This piece carries a 440 g microphone in its mount and is also the shell of its male XLR connector (bore 15.9 mm, key slot 3 mm wide to 8.8 mm radius, latch groove 2 mm wide starting 2.5 mm from the mouth). Heights count from the shoulder that seats in the mount's nut: the M25 × 1 nut reaches up to 7 mm, and its 21.5 mm passage ends at −14.1 mm, below which the mouth must come out. Above, the microphone's body has an M22 × 1 hole, 8 mm deep, in a flat 26 mm face; inside, a 13 mm long insert has its pin face 14 mm from the mouth and an M2.5 side hole in its key, 10.5 mm above that face. We need 4,000 a year, and shell and body must conduct.

Two threads, a bore and a groove on one axis make this a turned part. Brass C360 cuts cleanly, and nickel plating keeps the contact faces good.

The nose is 21.2 mm across, 0.15 mm free all round in the passage, and 14.5 mm long, so the mouth comes out by 0.4 mm. The latch groove is 19.4 mm across. It gives the latch a 0.9 mm ledge in the key slot and leaves a 0.9 mm wall.

The insert's hole comes to 10 mm above the shoulder. A countersunk M2.5 screw there needs 4.9 mm, so its edge clears the nut by 0.55 mm. The M25 thread therefore runs on to 13 mm, where its end face meets the body.

Above that come a 2 mm relief and an M22 × 1 stub, 7.5 mm together, short of the hole's 8 mm. The key slot runs right through, so the insert slides in from the mouth.

The model, in CadQuery:

```python
"""Spigot."""

import cadquery as cq

SPIGOT_D = 25
SPIGOT_H = 13
INSERT_SCREW_Z = 10
INSERT_SINK = 4.9
STUB_D, STUB_H, RELIEF_W, RELIEF_D, NOSE_D, NOSE_H = 22, 7.5, 2, 20.6, 21.2, 14.5  # the nose reaches through the mount's nut, so the plug's button stays free
XLR_BORE = 15.9
XLR_KEY = 3
XLR_KEY_TO = 8.8
LATCH_D = 19.4
LATCH_FROM = 2.5
CLEAR = {1.6: 1.8, 2: 2.4, 2.5: 2.7, 5: 5.5}
EDGE, THREAD_LEAD = 0.4, 0.7  # chamfers


bore, stub_z, top = XLR_BORE / 2, SPIGOT_H + RELIEF_W, SPIGOT_H + STUB_H
spigot = (
    cq.Workplane("XZ")
    .polyline([
        (bore, -NOSE_H), (NOSE_D / 2, -NOSE_H), (NOSE_D / 2, 0), (SPIGOT_D / 2 - THREAD_LEAD, 0), (SPIGOT_D / 2, THREAD_LEAD),
        (SPIGOT_D / 2, SPIGOT_H), (RELIEF_D / 2, SPIGOT_H), (RELIEF_D / 2, stub_z), (STUB_D / 2, stub_z),
        (STUB_D / 2, top - THREAD_LEAD), (STUB_D / 2 - THREAD_LEAD, top), (bore, top),
    ])
    .close()
    .revolve(360, (0, 0), (0, 1))
    .faces("<Z").edges().chamfer(EDGE)
)

latch = cq.Workplane("XY", origin=(0, 0, LATCH_FROM - NOSE_H)).circle(LATCH_D / 2).extrude(RELIEF_W)
spigot = spigot.cut(latch)  # the plug's latch catches here

key = cq.Workplane("XY").box(XLR_KEY_TO, XLR_KEY, 2 * top, centered=(False, True, True))
spigot = spigot.cut(key)

result = (
    spigot
    .copyWorkplane(cq.Workplane("YZ", origin=(SPIGOT_D / 2, 0, INSERT_SCREW_Z)))
    .cskHole(CLEAR[2.5], INSERT_SINK, 90, depth=6)
)
```
